On a therapy arm, a link swings under a fixed beam. This part stops the link before it folds back toward the patient's head. Datum: a vertical M8 stud in the beam, at the beam's underside.

- The beam is 56 mm wide. The link's pivot is 55 mm ahead of the stud.
- Link: anodised aluminium, 40 mm wide, from 19 to 44 mm below the beam. It must stop 30° from the beam's rearward line, on either side.
- A collar round the pivot, 59 mm across, fills the first 18 mm under the beam.
- A round steel nut on the stud, 32 mm across, clamps the part upward. Its top has a slot 16.2 mm wide and 7.5 mm deep, and it ends 17 mm below the beam.
- A 6 mm dowel, 34 mm behind the stud, stands 15 mm out of the beam.
- The link strikes with up to 1,050 N.
- It must not mark the link. 200 a year.

The link should land flat, on something softer than its anodised face. I mill the block from acetal, which is tough, needs no finish and avoids a mould.

Behind the stud the block is 54 mm wide and hangs 36 mm down into the link's path. Its front corners are cut at 30°, each lying along the link's side when it stops. One flank serves each side. The flat contact is about 9 × 15 mm, so 1,050 N presses with some 8 MPa, which acetal bears easily.

Ahead of the wedge, the block thins to a tongue 16 mm wide and 8 mm thick. It lies in the nut's slot and stands 0.5 mm proud, so drawing the nut up clamps it to the beam. The tongue and the dowel, in a 6.1 mm hole, stop it from turning when struck. A lip in front of the nut ends 17 mm down, 2 mm above the link, and stays 1.5 mm short of the collar.

CAD program (FreeCAD, mm):

```python
"""Guard pad. The guard block: one flank of its wedge stops the head link for the right arm, the other for the left."""

import math
import FreeCAD as App
import Part
from FreeCAD import Vector

FOLLOW_YAWS = (-150, -60)  # of the head link from the beam's forward line, for the right arm: where this block stops it, and the other end of its swing, which is not used here
EDGE, LEAD = 1, 0.4  # chamfers on outlines, and at the mouths of fits
ARM_REACH = 317
GUARD_X = 262
GUARD_D = 32
GUARD_H = 17
GUARD_REAR, GUARD_STEP, GUARD_FRONT, GUARD_W, GUARD_TONGUE_W = -46, -22, 24, 54, 16  # from the stud
GUARD_DROP, GUARD_WEB, GUARD_GAP = 36, 8, 0.5  # the block's wedge hangs in the head link's way, and keeps it off the patient's head
GUARD_DOWEL_X, GUARD_DOWEL_D, GUARD_DOWEL_L, GUARD_DOWEL_IN = -34, 6, 24, 9
LINK_W = 40


def cos(degrees):
    return math.cos(math.radians(degrees))


def tan(degrees):
    return math.tan(math.radians(degrees))


def outline(corners):
    """A face in the XY plane through corners (x, y, radius)."""
    points = [Vector(x, y, 0) for x, y, radius in corners]
    arcs = []
    for k, (x, y, radius) in enumerate(corners):
        point = points[k]
        back = (points[k - 1] - point).normalize()
        ahead = (points[(k + 1) % len(points)] - point).normalize()
        angle = back.getAngle(ahead) / 2
        reach = radius / math.tan(angle)
        middle = (back + ahead).normalize() * (radius / math.sin(angle) - radius)
        arcs.append((point + back * reach, point + middle, point + ahead * reach))
    edges = []
    for arc, following in zip(arcs, arcs[1:] + arcs[:1]):
        edges.append(Part.Arc(*arc).toShape())
        edges.append(Part.LineSegment(arc[2], following[0]).toShape())
    return Part.Face(Part.Wire(edges))


def mirrored(half):
    """Corners with their mirror image across the X axis."""
    return half + [(x, -y, radius) for x, y, radius in reversed(half)]


def drill(part, x, d, depth, lead=0):
    """A hole down from the top face."""
    part = part.cut(Part.makeCylinder(d / 2, depth, Vector(x, 0, -depth)))
    if lead:
        part = part.cut(Part.makeCone(d / 2, d / 2 + lead, lead, Vector(x, 0, -lead)))
    return part


def beside_link(x):
    """Half the guard block's width at x, where the head link's flank lies flat on it."""
    angle = 180 + FOLLOW_YAWS[0]
    return (ARM_REACH - GUARD_X - x) * tan(angle) - LINK_W / 2 / cos(angle)


half, tongue, nose = GUARD_W / 2, GUARD_TONGUE_W / 2, GUARD_D / 2 + GUARD_GAP
corner = GUARD_STEP - (half - beside_link(GUARD_STEP)) / tan(180 + FOLLOW_YAWS[0])
plan = [(GUARD_REAR, half, 10), (corner, half, 3), (GUARD_STEP, beside_link(GUARD_STEP), 2), (GUARD_STEP, tongue, 4.5), (GUARD_FRONT, tongue, 2)]
side = [(GUARD_REAR, 0), (GUARD_REAR, -GUARD_DROP), (GUARD_STEP, -GUARD_DROP), (GUARD_STEP, -GUARD_WEB), (nose, -GUARD_WEB), (nose, -GUARD_H), (GUARD_FRONT, -GUARD_H), (GUARD_FRONT, 0)]

part = outline(mirrored(plan)).extrude(Vector(0, 0, -GUARD_DROP))
profile = Part.Face(Part.makePolygon([Vector(x, -GUARD_W, z) for x, z in side + side[:1]]))
part = part.common(profile.extrude(Vector(0, 2 * GUARD_W, 0))).removeSplitter()
part = part.makeChamfer(EDGE, [e for e in part.Edges if e.CenterOfMass.z < -GUARD_DROP + 0.01])
part = drill(part, 0, 8.5, GUARD_WEB)
part = drill(part, GUARD_DOWEL_X, GUARD_DOWEL_D + 0.1, GUARD_DOWEL_L - GUARD_DOWEL_IN + 1, LEAD)

result = part
Part.show(result)
```
